We need the fixed half of the end stop for a welding robot's base axis, 300 a year. It stands upright in the cast-iron base, 206 mm from the axis. The base has a pad with a well, 40 mm across and 12 mm deep; from the well's floor a 32 mm bore goes down another 50 mm. An M8 x 25 screw comes up through the 10 mm floor of that bore.

A cast lug on the turning part arrives from either side. Its lower edge passes 14 mm above the pad. The turret's skirt, 187 mm in radius, begins 20 mm above the pad. A polyurethane sleeve with a 4 mm wall, 22 mm long, goes over the tip and must clear the skirt.

An overrun at full speed brings 400 J. The stop has to absorb it and may be scrapped afterwards; the base and lug may not. Keep the pressure in the bore near 100 MPa.

The stop is a fuse: it must bend before the iron yields. Soft S235 bar suits that, because it stretches far before it breaks, and the round form is plain turning.

The neck sets the load. At 22 mm its plastic modulus is 22³/6 = 1,775 mm³; at about 330 MPa flow stress it bends at 590 N m. Absorbing 400 J then takes 400/590 = 0.68 rad, or 39°. A 28 mm neck would double the moment and the pressure in the bore.

The neck is 42 mm long: 12 mm in the well, where it has 9 mm all round to bend, and 30 mm above the pad, so the lug overlaps it by 16 mm. With its sleeve it clears the skirt by 4 mm. A 3 mm radius at the root avoids a sharp notch.

The lug pushes with at most 590/0.026 = 23 kN, and the 32 x 50 mm foot passes this on at about 100 MPa. An M8 thread, 18 mm deep, takes the retaining screw.

The part in FreeCAD (millimetres):

```python
"""J1 stop, the end stop of the base axis. It stands upright on its own axis; z = 0 is the floor of the well, 12 mm below the base's pad."""

import FreeCAD as App
import Part
from FreeCAD import Vector

PITCH = {8: 1.25}  # ISO 261 coarse
CORE = {8: 6.8}  # tap drills
PLAY = 0.04
LEAD = 0.5  # lead-in chamfers

STOP_FOOT = 32
STOP_FOOT_L = 50
STOP_ROOT = 3
neck, free = 22, 42  # its neck's diameter and length


def is_root(edge):
    """The corner between the neck and the foot."""
    return abs(edge.Curve.Radius - neck / 2) < 1e-4 and abs(edge.CenterOfMass.z) < 1e-4


def circles(shape):
    return [e for e in shape.Edges if isinstance(e.Curve, Part.Circle)]


def pilot_depth(size, depth):
    """The drill goes three pitches past a blind thread."""
    return depth + 3 * PITCH[size]


def drill(shape, base, size, depth):
    """Cuts a tapped hole upwards from base. Threads are drawn at their major diameter."""
    thread = Part.makeCylinder(size / 2, depth, base)
    pilot = Part.makeCylinder(CORE[size] / 2, pilot_depth(size, depth), base)
    return shape.cut(thread).cut(pilot)


foot = Part.makeCylinder((STOP_FOOT - PLAY) / 2, STOP_FOOT_L, Vector(0, 0, -STOP_FOOT_L))
post = foot.fuse(Part.makeCylinder(neck / 2, free)).removeSplitter()

# every standing edge is chamfered but the root, which is rounded
post = post.makeChamfer(LEAD, [e for e in circles(post) if not is_root(e)])
post = post.makeFillet(STOP_ROOT, [e for e in circles(post) if is_root(e)])

post = drill(post, Vector(0, 0, -STOP_FOOT_L), 8, 18)

result = post
Part.show(result)
```
